In a carton gripper one jaw slides and the other stands still. This piece ties the sliding jaw's posts to its guides and to the cylinder. Datum: the centre of its top face, x along the slide, y across.

- On top: four guide carriages, each 61 × 47 mm, centred at x ±34 and y ±212.5. Each has four M5 threads, 11 mm deep, at ±15 by ±19 mm.
- On top in the middle: the cylinder's lug, foot 20 × 64 mm, with two M8 threads at y ±20.
- Underneath: two posts at y ±168, each with M8 threads, 16 mm deep, at x −42, −2 and 38.
- Clamping force 1,400 N. It acts on the lug 64 mm above the datum and on the jaw 184 mm below it.
- It rides on the robot's wrist, so grams count.
- 300 a year.

The carriages set the outline. They span 129 by 472 mm, so I saw a piece of 130 × 472 mm from 6061-T6 flat bar.

Clamping twists the bar between posts and carriages. Lug and jaw turn it the same way, so each side takes 700 N × 0.248 m = 174 N·m. In a strip 130 mm wide and 15 mm thick that makes about 19 MPa, so 15 mm is ample and needs no ribs.

The thickness also suits the screws. M5 screws come from below through 5.5 mm holes, and 25 mm long ones reach 10 mm into the carriages. The posts' M8 screws come from above in counterbores 9 mm deep, which hide the heads and leave 6 mm under them. The lug is held from below through two 9 mm holes.

All faces are plain, but flat bar as it comes may be some 0.5 mm hollow or crowned across 130 mm, and the four carriages want their seats level within a few hundredths, or they bind on their rails. So I take bar a little thicker and mill both faces flat, down to 15 mm: the underside first, then the whole top in one clamping. Were the underside left hollow or crowned, the posts' screws would bend the bar to the posts, and the carriages' seats with it. Sawing, drilling, counterboring and a 0.4 mm chamfer are all the other cutting it needs before it is painted. The seats of carriages, lug and posts are masked from the paint.

The model, in CadQuery:

```python
"""Slide bar. x and y are the brief's, but z = 0 is the wrist's axis: the top face lies at z = -259."""

import cadquery as cq

CLEAR = {3: 3.4, 4: 4.5, 5: 5.5, 6: 6.6, 8: 9, 10: 11, 12: 13.5, 16: 17.5, 20: 22}
HEAD = {3: 5.5, 4: 7, 5: 8.5, 6: 10, 8: 13, 10: 16, 12: 18, 16: 24, 20: 30}  # ISO 4762
EDGE_BREAK = 0.4  # at 45 degrees, on the cut edges that a hand or a lead meets


def grid(xs, ys):
    return [(x, y) for x in xs for y in ys]


def both(v):
    return -v, v


def shifted(spots, by):
    return [(x + by[0], y + by[1]) for x, y in spots]


TOOL_FACE = -135
TOP_PLATE, BEAM, BEAM_Y = (340, 450, 20), (740, 25, 80), 212.5
BEAM_TOP = TOOL_FACE - TOP_PLATE[2]
BEAM_BOTTOM = BEAM_TOP - BEAM[2]
JAW_BAR, GUIDE_H = (130, 472, 15), 24  # size 15 profile rail
BAR_TOP = BEAM_BOTTOM - GUIDE_H
BAR_BOTTOM = BAR_TOP - JAW_BAR[2]
POST_Y = 168
POST_SPOTS = (-42, -2, 38)
CARRIAGE_X = both(34)
CARRIAGE_SPOTS = grid(both(15), both(19))

result = (
    cq.Workplane("XY", origin=(0, 0, BAR_BOTTOM))
    .box(*JAW_BAR, centered=(True, True, False))
    .faces("|Z")
    .edges()
    .chamfer(EDGE_BREAK)
    .faces(">Z")
    .workplane(origin=(0, 0, BAR_TOP))
    .pushPoints(grid(POST_SPOTS, both(POST_Y)))
    .cboreHole(CLEAR[8], HEAD[8] + 2, 8 + 1)
    .pushPoints([p for at in grid(CARRIAGE_X, both(BEAM_Y)) for p in shifted(CARRIAGE_SPOTS, at)])
    .hole(CLEAR[5])
    .pushPoints(grid([0], both(20)))
    .hole(CLEAR[8])
)
```
